Design the turning platform of the robot's laser head. It carries the ranging module and spins at 300 rpm for two hours at a time.

Datum: head axis and floor; −x is where the laser looks.

- Bearing outer ring: 37 mm, z 65.3 to 72.3.
- Fixed toothed ring: radius 21.5 to 22.7 mm, up to z 71.9. A light barrier with a 2.6 × 4.5 mm fork reaches down over it at (0, 22.1).
- Drive: round 1.5 mm belt at z 67.6, from a pulley with a groove radius of 3 mm. The motor is rated at 2,600 rpm.
- Deck: opening of 58.6 mm, top at z 72.
- Turning coil: 20 mm across, 2.4 mm high, hangs with its top at z 73. Leads pass up through the middle.
- Ranging module: seat at z 79, screws at (13, ±9), rests at (−12, ±12).
- Hood: screws at (±20.5, 0), z 79, inner diameter 53.2 mm.

60,000 a year.

One moulding joins everything that must turn true together: bearing seat, belt groove and the module's feet. In ABS it is light, and the feet need no machining.

The plate is 57 mm across and 2 mm thick, from z 73, so it turns 1 mm above the deck. Two rings hang from it. The inner one holds the bearing in a 37.12 mm seat for bonding, with a shoulder of 34.6 mm. The outer one carries the belt groove. The fixed toothed ring runs in the gap between them.

The groove's radius is 25.5 mm. To the belt's middle that is 26.3 against 3.8 mm, or 6.9:1, so the motor turns at about 2,080 rpm and keeps a reserve. Two slides form the groove; everything else draws up and down.

A window lets the light barrier's fork through, and a 6 mm hole takes the leads. The window narrows upward, from 2.9 × 4.8 mm at the rings' lower edge to 2.7 × 4.6 mm at the plate's top, which leaves the fork 0.05 mm a side. Posts up to z 79 carry module and hood. A lip 3 mm high, 0.2 mm inside the hood's wall, centres the hood.

The model, in build123d:

```python
"""Lidar turntable."""

import math
from functools import cache
from build123d import *

WALL = 2
DRAFT, LEAD_IN = 0.6, 1.5
PILOT = {2.2: 1.75, 2.6: 2.1, 2.9: 2.3}  # cored holes for thread-forming screws
SIDES = (-1, 1)  # ahead, behind
BOND = 0.12  # play of the moulded seats in which ball bearings are bonded
LIDAR_BELT_Z = 67.6
LIDAR_BEARING_Z = 65.3
TABLE_Z = 73
TABLE_R = 28.5
TABLE_GROOVE_R = 25.5
RANGER_Z = 79
RANGER_SCREWS = ((13, -9), (13, 9))
RANGER_FEET = ((-12, -12), (-12, 12))
LIDAR_HOOD_SCREWS = [(s * 20.5, 0) for s in SIDES]
RING_R = 22.1
FORK_SIZE = (2.6, 4.5)
ADD = Mode.ADD
CUT = Mode.SUBTRACT


def rect(x0, x1, y0, y1, r=0):
    with BuildSketch() as s:
        with Locations(((x0 + x1) / 2, (y0 + y1) / 2)):
            RectangleRounded(abs(x1 - x0), abs(y1 - y0), r) if r else Rectangle(abs(x1 - x0), abs(y1 - y0))
    return s.sketch


def panel(w, h, r=0, at=(0, 0)):
    return rect(at[0] - w / 2, at[0] + w / 2, at[1] - h / 2, at[1] + h / 2, r)


def disc(d, *centres):
    with BuildSketch() as s:
        with Locations(*(centres or [(0, 0)])):
            Circle(d / 2)
    return s.sketch


def outline(*corners):
    """A closed outline; a corner given as (middle, end) is reached by an arc."""
    here, edges = corners[0], []
    for step in (*corners[1:], corners[0]):
        if isinstance(step[0], tuple):
            edges.append(Edge.make_three_point_arc(here, *step))
            here = step[1]
        elif math.dist(here, step) > 1e-6:
            edges.append(Edge.make_line(here, step))
            here = step
    with BuildSketch() as s:
        add(Face(Wire(edges)))
    return s.sketch


def prism(sketch, z0, z1, draft=0, on=Plane.XY):
    """Solids from the sketch at z0 to z1, which narrow toward z1 by the draft."""
    solids = []
    for face in [f for s in (sketch if isinstance(sketch, list) else [sketch]) for f in s.faces()]:
        face, rise = face if face.normal_at().Z > 0 else -face, Vector(0, 0, abs(z1 - z0))
        solid = Solid.extrude_taper(face, rise, draft) if draft else Solid.extrude(face, rise)
        solids.append((solid if z1 > z0 else solid.mirror(Plane.XY)).moved(on.location * Pos(0, 0, z0)))
    return solids


def pad(sketch, z0, z1, draft=DRAFT, on=Plane.XY, mode=ADD):
    add(prism(sketch, z0, z1, draft, on), mode=mode)


def pocket(sketch, z0, z1, draft=DRAFT, on=Plane.XY):
    pad(sketch, z0, z1, draft, on, CUT)


def posts(centres, d, z0, z1, draft=DRAFT, on=Plane.XY, mode=ADD):
    """Round bosses of diameter d at z0."""
    h, way = abs(z1 - z0), (0, 0, math.copysign(1, z1 - z0))
    seats = [Plane((*c, z0), x_dir=(1, 0, 0), z_dir=way) for c in centres]
    solids = [Solid.make_cone(d / 2, d / 2 - h * math.tan(math.radians(draft)), h, s) if draft else Solid.make_cylinder(d / 2, h, s) for s in seats]
    add([s.moved(on.location) for s in solids], mode=mode)


def holes(centres, d, z0, z1, draft=0, on=Plane.XY):
    posts(centres, d, z0, z1, draft, on, CUT)


def flare(length):
    return 2 * abs(length) * math.tan(math.radians(DRAFT))


def pilots(centres, screw, mouth, end):
    """Cored holes for thread-forming screws; they have their size where the thread grips."""
    holes(centres, PILOT[screw] + flare(screw), mouth, end, DRAFT)


def seats(centres, d, mouth, end, land=2.8):
    """Seats for bonding: a drafted lead-in, then a straight land that centres."""
    throat = end + math.copysign(land, mouth - end)
    holes(centres, d + 2 * abs(mouth - throat) * math.tan(math.radians(LEAD_IN)), mouth, throat, LEAD_IN)
    holes(centres, d, throat, end)


def spun(*corners, x=0):
    """An outline of (r, z) revolved about the upright at x; its seam lies aft."""
    return Solid.revolve((Plane.XZ * outline(*corners)).face(), 360, Axis.Z).moved(Pos(x, 0, 0))


ORIGIN = [(0, 0)]


def belt_groove(r):
    """The groove for the round belt, in a rim of radius r + 1."""
    return spun((r, LIDAR_BELT_Z - 0.45), (r + 1.2, LIDAR_BELT_Z - 1.25), (r + 1.2, LIDAR_BELT_Z + 1.25), (r, LIDAR_BELT_Z + 0.45))


@cache
def make_turntable():
    seat, top = LIDAR_BEARING_Z + 7, TABLE_Z + WALL
    with BuildPart() as p:
        posts(ORIGIN, 2 * TABLE_R, TABLE_Z, top, 0)
        # the belt's rim, and the seat of the bearing's outer ring
        add(spun((TABLE_GROOVE_R - 1.4, TABLE_Z), (TABLE_GROOVE_R + 1, TABLE_Z), (TABLE_GROOVE_R + 1, LIDAR_BELT_Z - 2), (TABLE_GROOVE_R - 1.3, LIDAR_BELT_Z - 2)))
        add(belt_groove(TABLE_GROOVE_R), mode=CUT)
        posts(ORIGIN, 41, TABLE_Z, LIDAR_BEARING_Z)
        seats(ORIGIN, 37 + BOND, LIDAR_BEARING_Z, seat)
        holes(ORIGIN, 34.6, seat, TABLE_Z, 5)
        holes(ORIGIN, 6, TABLE_Z, top)
        pocket(panel(FORK_SIZE[0] + 0.3, FORK_SIZE[1] + 0.3, at=(0, RING_R)), LIDAR_BEARING_Z, top)  # for the light barrier
        # lip for the hood; feet for it and for the ranging module
        pad(disc(2 * TABLE_R - 4.2) - disc(2 * TABLE_R - 6.8), top, top + 3)
        posts([*RANGER_SCREWS, *LIDAR_HOOD_SCREWS], 5, top, RANGER_Z)
        posts(RANGER_FEET, 3, top, RANGER_Z)
        pilots([*RANGER_SCREWS, *LIDAR_HOOD_SCREWS], 2.2, RANGER_Z, TABLE_Z + 0.9)
    return p.part


result = make_turntable()
```
